- 400,000 a year, for a breaker that interrupts up to 6 kA.
- The runner takes the arc from the end of the opening contact arm and leads it down to a stack of arc plates. It also shields the brass heater behind it.
- Datum: x forward from the back of the case, y up from its bottom, in mm.
- Heater: a flat face at x 11.7, from y 47.5 to 54.4, at the arm's potential. It carries the runner. A braid of 5.3 diameter leaves it at y 61.
- Open arm: its end stands at about x 14.4, between y 54 and 57.
- Case wall behind: x 6.8.
- Arc plates: y 25 to 36.5, first face at x 9; their cheeks start at x 8.
- Barriers on both sides, 8 apart.

The runner needs an upper leg on the heater and a lower leg behind the plates, 4.7 mm further back. One strip with two gentle bends does both, so the arc meets no edge on its way down.

It is mild steel, 0.8 mm thick and 8 mm wide, blanked, bent and nickel plated. Steel takes the arc's foot better than the brass that it covers. The inside radius of 2 mm keeps the path smooth.

The upper leg is brazed to the heater and rises to y 56.6. That is level with the open arm's end, about 2 mm away, so the arc can jump across. It also stays 1.7 mm below the braid.

The slope runs from y 46.7 to 38.5. The lower leg then stands between x 7.0 and 7.8, with 0.2 mm to the wall and to the cheeks, and 1.2 mm from the first plate. It ends at y 25, level with the plates.

The part in OpenSCAD (millimetres):

```openscad
// Rear runner.

$fn = 96;

WALL = 1.8;
RAIL_FLOOR = 5;
CONTACT_W = 8;
HEATER_T = 1.2;
HEATER_X = 10.5;
HEATER_LOW = 47.5;
CHUTE_LOW = 25;
SHEET = 0.8;

BACK_IN = RAIL_FLOOR + WALL;

function bearing(v) = atan2(v.y, v.x);
function left(way) = [-sin(way), cos(way)];

// The angle between two directions, left turns positive.
function bend_of(a, b) = (b - a + 540) % 360 - 180;

// The points at distance d to the left of a centre line whose corners are rounded to radius r.
function side(path, r, d) =
    let (
        last = len(path) - 1,
        ways = [for (i = [0 : last - 1]) bearing(path[i + 1] - path[i])]
    ) [
        path[0] + d * left(ways[0]),
        for (i = [1 : last - 1])
            let (
                bend = bend_of(ways[i - 1], ways[i]),
                turn = sign(bend),
                centre = path[i] + turn * r / cos(bend / 2) * left(ways[i - 1] + bend / 2),
                steps = max(1, ceil(abs(bend) * $fn / 360))
            )
            for (j = [0 : steps])
                centre + (d - turn * r) * left(ways[i - 1] + bend * j / steps),
        path[last] + d * left(ways[last - 1])
    ];

// Sheet t thick, bent along a centre line with inner radius r.
module strip(path, t, r, z0, z1) {
    right_side = side(path, r + t / 2, -t / 2);
    left_side = side(path, r + t / 2, t / 2);
    translate([0, 0, z0])
        linear_extrude(z1 - z0)
            polygon(concat(right_side, [for (i = [len(left_side) - 1 : -1 : 0]) left_side[i]]));
}

HEATER_FACE = HEATER_X + HEATER_T;
REAR_RUNNER = [
    [BACK_IN + 0.2 + SHEET / 2, CHUTE_LOW],
    [BACK_IN + 0.2 + SHEET / 2, 38.5],
    [HEATER_FACE + SHEET / 2, HEATER_LOW - 0.8],
    [HEATER_FACE + SHEET / 2, 56.6]
];

strip(REAR_RUNNER, SHEET, 2, -CONTACT_W / 2, CONTACT_W / 2);
```
